Close the gear case of a robot vacuum cleaner's left side brush, guide its output spindle, and hang the whole drive on the chassis. The origin is on the motor's axis at its face, with z through the case toward the floor.

The case's rim is at z = 15.2 mm; its outline is a belt round radii of 14 mm at x = 0 and 19.4 mm at x = 50.8, with 2 mm walls. It has 1.7 mm pilots at (20, ±18.3). The chassis has posts with such pilots at (−10, 17) and (31, −23), faces at z = 17.2, and an 11.6 mm hole round the spindle whose outer end is at z = 22.4.

Gear pins of 2 mm end at z = 15 (x = 15) and 16.3 (x = 30); their gears end at 9.3 and 14.6. The motor's pinion ends at 6.4, and must not creep off its shaft. The spindle is 7 mm thick at its gear, which ends at 14.4, and from there narrows by 0.6° a side toward the floor; the bristles push it sideways with 2 N. 30,000 a year.

One PC-ABS moulding closes the case, carries the drive and acts as the spindle's bearing, which saves a bush and a bracket.

The plate is 2 mm thick. Two ears reach the chassis posts, and two recessed holes take the screws into the case. A lip inside the rim holds back grease.

Round the spindle, a collar 11.2 mm across at its root and 11 mm at its end fills the chassis hole with 0.25 to 0.3 mm to spare all round. With the pad inside, it gives a bearing from z = 14.6 to 22.4, 7.8 mm long. Even if leverage doubles the 2 N, the pressure is only 4 / (7 x 7.8) = 0.07 MPa, so plastic on plastic is enough.

Posts reach down to 0.2 mm above each gear and hold the upper ends of the pins. A tube over the motor's shaft ends 0.5 mm from the pinion, so the pinion can't work its way off. The tube is cored from both ends to avoid a sink.

The model, in build123d:

```python
"""Left brush lid."""

import math
from functools import cache
from build123d import *

WALL = 2
DRAFT = 1
FINE = 0.6
SMALL = dict(d=2.2, length=6.5, head=4.2, high=1.8, pilot=1.7, clear=2.5, boss=4.8, deep=5.9)
BLEND = 2
BELLY = 12
FINE_M = 0.5
COARSE_M = 0.8
PINION = 12
WHEEL = 48
FINAL = 40
FIRST_X = FINE_M * (PINION + WHEEL) / 2
SECOND_X = 2 * FIRST_X
OUT_X = SECOND_X + COARSE_M * (PINION + FINAL) / 2
FIRST_Z, SECOND_Z, FINAL_Z = (2.8, 5.3, 9.3), (5.9, 8.9, 14.6), (9.5, 14.4)
PINION_Z = 2.4
PINION_L = 4
CASE_RIM, LID_TOP, LID_EAR = 15.2, 17.2, 16.4
NOSE_R, TAIL_R = 14, 19.4
PIN_D, PIN_L, LOW_PIN, HIGH_PIN = 2, 14, 1, 2.3
SPINDLE_D = 7
LEAD_IN = 0.4
BRUSH_FACE = 34.4
BRUSH_SCREWS, BRUSH_EARS = [(20, 18.3), (20, -18.3)], [(-10, 17), (31, -23)]


def sin(a):
    return math.sin(math.radians(a))


def cos(a):
    return math.cos(math.radians(a))


def step(point, length, angle):
    return point[0] + length * cos(angle), point[1] + length * sin(angle)


def disc(d, *spots):
    with BuildSketch() as sketch:
        with Locations(*(spots or [(0, 0)])):
            Circle(d / 2)
    return sketch.sketch


def poly(*points, r=0, only=None):
    """An outline; r rounds its corners, or `only` these."""
    area = sum(a[0] * b[1] - a[1] * b[0] for a, b in zip(points, points[1:] + points[:1]))
    with BuildSketch() as sketch:
        Polygon(*(points if area > 0 else points[::-1]), align=None)
        if r:
            fillet([v for v in sketch.vertices() if not only or any(math.dist((v.X, v.Y), p) < 0.01 for p in only)], r)
    return sketch.sketch


def hull(*circles, by=0):
    """A belt round circles (x, y, r), given anticlockwise."""
    circles = [(x, y, r + by) for x, y, r in circles]
    pairs = list(zip(circles, circles[1:] + circles[:1]))
    normals = [math.degrees(math.atan2(b[1] - a[1], b[0] - a[0]) - math.acos((a[2] - b[2]) / math.dist(a[:2], b[:2]))) for a, b in pairs]
    with BuildSketch() as sketch:
        with BuildLine():
            for k, (a, b) in enumerate(pairs):
                Line(step(a, a[2], normals[k]), step(b, b[2], normals[k]))
                CenterArc(a[:2], a[2], normals[k - 1], (normals[k] - normals[k - 1]) % 360)
        make_face()
    return sketch.sketch


def prism(sketch, z0, z1, taper=DRAFT, on=Plane.XY):
    """The sketch lies at z0 and narrows toward z1 by the taper."""
    solids = []
    for face in [f for s in (sketch if isinstance(sketch, list) else [sketch]) for f in s.faces()]:
        solid = Solid.extrude(Pos(0, 0, z0) * face, (0, 0, z1 - z0))
        if taper:
            sides = [f for f in solid.faces() if abs(f.normal_at().Z) < 0.5]
            solid = solid.draft(sides, Plane((0, 0, z0), z_dir=(0, 0, z1 - z0)), taper)
        solids.append(on.location * solid)
    return solids


def pad(sketch, z0, z1, taper=DRAFT, on=Plane.XY):
    add(prism(sketch, z0, z1, taper, on))


def pocket(sketch, z0, z1, taper=DRAFT, on=Plane.XY):
    add(prism(sketch, z0, z1, taper, on), mode=Mode.SUBTRACT)


def spun(*profile, at=(0, 0), blends=(), r=BLEND):
    """A profile of (radius, z) turned about an upright axis; the seam lies toward +y. blends: the corners that are rounded."""
    return Pos(*at) * Solid.revolve((Plane.YZ * poly(*profile, r=r if blends else 0, only=blends)).face(), 360, Axis.Z)


def filled(profile, at=(0, 0), blends=(), r=BLEND):
    return spun((0, profile[0][1]), *profile, (0, profile[-1][1]), at=at, blends=blends, r=r)


def countersunk(d, mouth, end, at=(0, 0), lead=LEAD_IN):
    """A straight bore with a lead-in."""
    return filled([(d / 2 + lead, mouth), (d / 2, mouth + math.copysign(lead, end - mouth)), (d / 2, end)], at)


IN_LINE = [(0, 0, NOSE_R), (OUT_X, 0, TAIL_R)]


def case_lid(circles, screws, pins, motor=(0, 0), pinion=PINION_Z):
    """A lid with a lip that keeps the grease in, and a tube that keeps the pinion on its shaft. pins: (place, top of the gear, foot of the pin)."""
    pad(hull(*circles), CASE_RIM, LID_TOP, 0)
    pad(disc(SMALL["boss"] + 0.6, *screws), CASE_RIM, LID_EAR, 0)
    pad(hull(*circles, by=-WALL - 0.15) - hull(*circles, by=-WALL - 1.3), CASE_RIM, CASE_RIM - 0.5, 0)
    pocket(disc(SMALL["head"] + 0.4, *screws), LID_EAR, LID_TOP, 0)
    pocket(disc(SMALL["clear"], *screws), CASE_RIM, LID_EAR, 0)
    pad(disc(4.6, motor), CASE_RIM, pinion + PINION_L + 0.5, FINE)
    pocket(disc(2.6, motor), pinion + PINION_L + 0.5, 12, FINE)
    pocket(disc(2.6, motor), LID_TOP, 13.5, FINE)
    for at, gear, foot in pins:
        pad(disc(4.4, at), gear + 0.2, CASE_RIM, -DRAFT)
        add(countersunk(PIN_D + 0.05, gear + 0.2, foot + PIN_L + 0.1, at), mode=Mode.SUBTRACT)


HIGH_SEATS = [((FIRST_X, 0), FIRST_Z[2], LOW_PIN), ((SECOND_X, 0), SECOND_Z[2], HIGH_PIN)]


@cache
def make_left_brush_lid():
    with BuildPart() as lid:
        pad([hull((x, y, 3.6), (x + 3, y * 0.55, 3.6)) for x, y in BRUSH_EARS], CASE_RIM, LID_TOP, 0)
        case_lid(IN_LINE, BRUSH_SCREWS, HIGH_SEATS)
        pad(disc(11.2, (OUT_X, 0)), LID_TOP, BRUSH_FACE - BELLY)
        pad(disc(10, (OUT_X, 0)), CASE_RIM, FINAL_Z[1] + 0.2, 0)
        pocket(disc(SPINDLE_D + 0.2, (OUT_X, 0)), FINAL_Z[1], BRUSH_FACE, FINE)
        pocket(disc(SMALL["clear"], *BRUSH_EARS), CASE_RIM, LID_TOP, 0)
    return lid.part


result = make_left_brush_lid()
```
